An idler gear between two spur gears needs a fixed axle in an iron housing. Heights count from a machined seat in that housing, 17 mm across and sunk 2.5 mm below the case floor, with a 12 mm hole, 14 mm deep, at its centre. The gear runs from 6 to 20 mm above the seat on two ball bearings, each with a 12 mm bore and 6 mm wide, whose inner rings are 15.8 mm across. A 19 mm plate with a 5.5 mm hole closes the top and must leave the rings about 0.1 mm of float. At rated torque the two meshes push sideways with 621 N together, at 13 mm height. The surroundings are grease. 1,500 a year are needed.

Three diameters on one axis do the work, so the pin is turned from C45 bar, with shank and journal ground.

The shank is 12.03 mm and is pressed 13 mm deep into the 12 mm hole, which stops it from turning or lifting. A 15.5 mm collar, 6 mm high, rests on the seat and sets the gear's height. It stays within the inner ring's 15.8 mm, so it never rubs on the turning parts.

The journal is 11.99 mm, a sliding fit for the bearings. It ends at 20.1 mm, so the end plate seats on the pin and the rings keep 0.1 mm of float. An M5 thread, 13 mm deep, takes the plate's screw.

The side load bends the shank at the seat with 621 × 13 = 8,100 N·mm, or 48 MPa on 12 mm. Unhardened C45 is ample.

CAD program (CadQuery, mm):

```python
"""Idler pin."""

import cadquery as cq

AXIS_Z = 166  # plus SPUR_Z: the gear's underside, on the scale of heights that has the seat at CASE_SEAT
LEAD = 0.5  # lead-in chamfer
PRESS = 0.03  # added to a pressed pin's diameter
BEARING_FIT = 0.01
THREAD_PITCH = {5: 0.8, 6: 1, 8: 1.25, 10: 1.5, 12: 1.75}
TAP_DRILL = {5: 4.2, 6: 5, 8: 6.8, 10: 8.5, 12: 10.2}

CASE_SEAT = 260
IDLER_PIN_D = 12
IDLER_PIN_DEPTH = 13
SPUR_Z = 100
SPUR_W = 14
B6901 = (12, 24, 6)


def journal(bearing, pressed=False):
    return bearing[0] + (BEARING_FIT if pressed else -BEARING_FIT)  # k5, g5


IDLER_LIFT = AXIS_Z + SPUR_Z - CASE_SEAT
IDLER_PIN_TOP, IDLER_PIN_THREAD = IDLER_LIFT + SPUR_W + 0.1, 13  # the end plate seats on the pin, and the inner rings float under it


def drilled_depth(size, depth):
    return depth + 2 * THREAD_PITCH[size]


pin = (
    cq.Workplane("XY")
    .circle(15.5 / 2)
    .extrude(IDLER_LIFT)
    .faces("|Z")
    .edges()
    .chamfer(LEAD)
    .faces("<Z")
    .workplane()
    .circle((IDLER_PIN_D + PRESS) / 2)
    .extrude(IDLER_PIN_DEPTH)
    .faces("<Z")
    .edges()
    .chamfer(LEAD)
    .faces(">Z")
    .workplane()
    .circle(journal(B6901) / 2)
    .extrude(IDLER_PIN_TOP - IDLER_LIFT)
    .faces(">Z")
    .edges()
    .chamfer(LEAD)
    .faces(">Z")
    .workplane()
    .hole(TAP_DRILL[5], drilled_depth(5, IDLER_PIN_THREAD))
    .faces(">Z")
    .workplane()
    .hole(5, IDLER_PIN_THREAD)
)

result = pin
```
